Carries the coil that releases a spring-applied motor brake. Datum: the floor of the ring-shaped pocket in the brake's steel body.

- Pocket: 25 mm inside diameter, 35.4 mm outside, 18.6 mm deep. The moving armature closes on its open end, so nothing may stand out.
- Coil: 1240 turns of 0.19 mm enamelled wire, machine-wound, 7.9 W at 24 V.
- The leads leave sideways through a slot in the body that reaches 4.1 mm down from the open end.
- Must insulate the wire from the steel and resist flame.
- Estimated coil temperature: up to 120 °C.
- Quantity: 50,000 a year.

Wall thickness competes directly with copper here. The pocket is only 5.2 mm wide, so the tube and the flanges' rims are 0.9 mm at their thinnest, moulded in glass-filled, flame-retardant PA6 for stiffness in thin walls. That leaves a winding room 16 mm long and 3.4 mm deep, in which 1240 turns fill 64 % with bare copper.

The bobbin is 18.2 mm long and ends 0.4 mm below the pocket's rim, clear of the armature. It has 0.15 mm of play at the outside. The bore widens by 0.35 mm toward the floor so that the core pin draws out.

Two jaws form the winding room. Where they meet, each flange has a flat 0.4 mm deep, so flash and the gate's stub stay inside the round outline. The flanges thicken to 1.1 mm at the root, with a 0.4 mm radius. They need no notch for the leads, which leave below the upper flange through the body's slot.

CAD program (CadQuery, mm):

```python
"""Brake bobbin."""

import cadquery as cq

ROOT_R = 0.4  # inside corners of the mouldings
COIL_POCKET = (25, 35.4)
BOBBIN_WALL, BOBBIN_L, BOBBIN_PLAY, BOBBIN_TAPER = 0.9, 18.2, 0.3, 0.35  # bare copper fills 64 % of the coil
GATE_FLAT = 0.4  # on the bobbin's flanges, where the mould's jaws meet: room for flash and for the gate's vestige
ON_FLOOR = (True, True, False)


def half_section(*points):
    """A section to revolve about Z, from (diameter, z) points."""
    return cq.Workplane("XZ").polyline([(d / 2, z) for d, z in points]).close()


BOBBIN_BORE, BOBBIN_D = COIL_POCKET[0] + BOBBIN_PLAY, COIL_POCKET[1] - BOBBIN_PLAY
BOBBIN_CORE, BOBBIN_ROOT = BOBBIN_BORE + 2 * BOBBIN_WALL + BOBBIN_TAPER, BOBBIN_WALL + 0.2

bobbin = (
    half_section((BOBBIN_BORE + BOBBIN_TAPER, 0), (BOBBIN_D, 0), (BOBBIN_D, BOBBIN_WALL), (BOBBIN_CORE, BOBBIN_ROOT), (BOBBIN_CORE, BOBBIN_L - BOBBIN_ROOT),
                 (BOBBIN_D, BOBBIN_L - BOBBIN_WALL), (BOBBIN_D, BOBBIN_L), (BOBBIN_BORE, BOBBIN_L))
    .revolve(360, (0, 0, 0), (0, 1, 0))
    .edges("%CIRCLE")
    .filter(lambda e: abs(e.radius() - BOBBIN_CORE / 2) < 0.01)
    .fillet(ROOT_R)
    .intersect(cq.Workplane("XY").box(2 * BOBBIN_D, BOBBIN_D - 2 * GATE_FLAT, BOBBIN_L, centered=ON_FLOOR))
)

result = bobbin
```
